- Two of these hold the ends of a fixed gear rack beside a tower's frame.
- Datum: the tower's middle plane, and the centre of the rack's end tab.
- Frame: a 3 mm plate with its outer face 42.5 mm from the middle. Its slot, 3.2 mm high, runs from 11.1 mm ahead of the tab's centre to 5.1 mm behind it.
- Rack: a 3 mm plate from 54.5 to 57.5 mm out, with a tab 15 mm wide that enters at right angles to the bracket.
- The rack's teeth push along the rack with at most 4 N.
- A pinion sweeps to about 19 mm ahead of the tab's centre, at the lowest that a short syringe lets it sink.
- One shape must serve both ends.
- Indoors, in children's reach. 10,000 a year.

The bracket is a short cantilever, and a flat piece of 3 mm routed plywood is enough. If one bracket took the whole 4 N at the rack, 13.5 mm from the frame's face, the bending would be 54 N mm. On the tab, 15 mm wide between its corner reliefs, that is 2.4 MPa.

The tab passes through the frame and stands 9.5 mm proud inside, with corners rounded to 6 mm to lead it in. Shoulders on both sides of it bear on the frame's outer face and set the rack's distance.

The rack's tab enters a closed slot of 15.2 x 3.2 mm with relieved corners. The plate ends 66 mm from the middle, which leaves 8.4 mm of wood outside the slot, and about 6 mm at the rounded front corner. The front edge stays within 17 mm of the datum, clear of the pinion. The outer corners are rounded to 12 and 14 mm for the hands that touch them.

The part in CadQuery (millimetres):

```python
"""Rack bracket."""

import cadquery as cq

PLY = 3  # calibrated sheet, sanded to 2.9 to 3.1
SLOT = 3.2
MOUTH_R = 0.8  # leads slots and tabs in
RELIEF_D, RELIEF_IN = 2, 0.5  # drilled in the corners of slots and tabs
FRAME_X = 39.5
FRAME_OUT = FRAME_X + PLY
RACK_X = 54.5
RACK_TAB = 15
BRACKET_TAB = (-11, 5)


def rounded(points):
    """A polygon cut from the sheet; a third number is that corner's radius."""
    body = cq.Workplane("XY").polyline([p[:2] for p in points]).close().extrude(PLY)
    for x, y, radius in [p for p in points if len(p) > 2]:
        body = body.edges(cq.selectors.NearestToPointSelector((x, y, PLY / 2))).fillet(radius)
    return body


def holes(d, *places):
    return cq.Workplane("XY").pushPoints(places).circle(d / 2).extrude(PLY)


bracket = rounded([(-FRAME_OUT, -17, MOUTH_R), (-FRAME_OUT, BRACKET_TAB[0]), (-30, BRACKET_TAB[0], 6),
                   (-30, BRACKET_TAB[1], 6), (-FRAME_OUT, BRACKET_TAB[1]), (-FRAME_OUT, 26, MOUTH_R),
                   (-66, 22, 14), (-66, -14, 12)])

# corners beside the tab
bracket = bracket.cut(holes(RELIEF_D,
                            (-FRAME_OUT + RELIEF_IN, BRACKET_TAB[0] - RELIEF_IN),
                            (-FRAME_OUT + RELIEF_IN, BRACKET_TAB[1] + RELIEF_IN)))

# mortise for the rack's tab
slot_x = -RACK_X - PLY / 2
slot_length = RACK_TAB + SLOT - PLY
dx, dy = SLOT / 2 - RELIEF_IN, slot_length / 2 - RELIEF_IN
bracket = bracket.cut(cq.Workplane("XY").center(slot_x, 0).rect(SLOT, slot_length).extrude(PLY))
bracket = bracket.cut(holes(RELIEF_D, *[(slot_x + i * dx, j * dy) for i in (-1, 1) for j in (-1, 1)]))

result = bracket
```
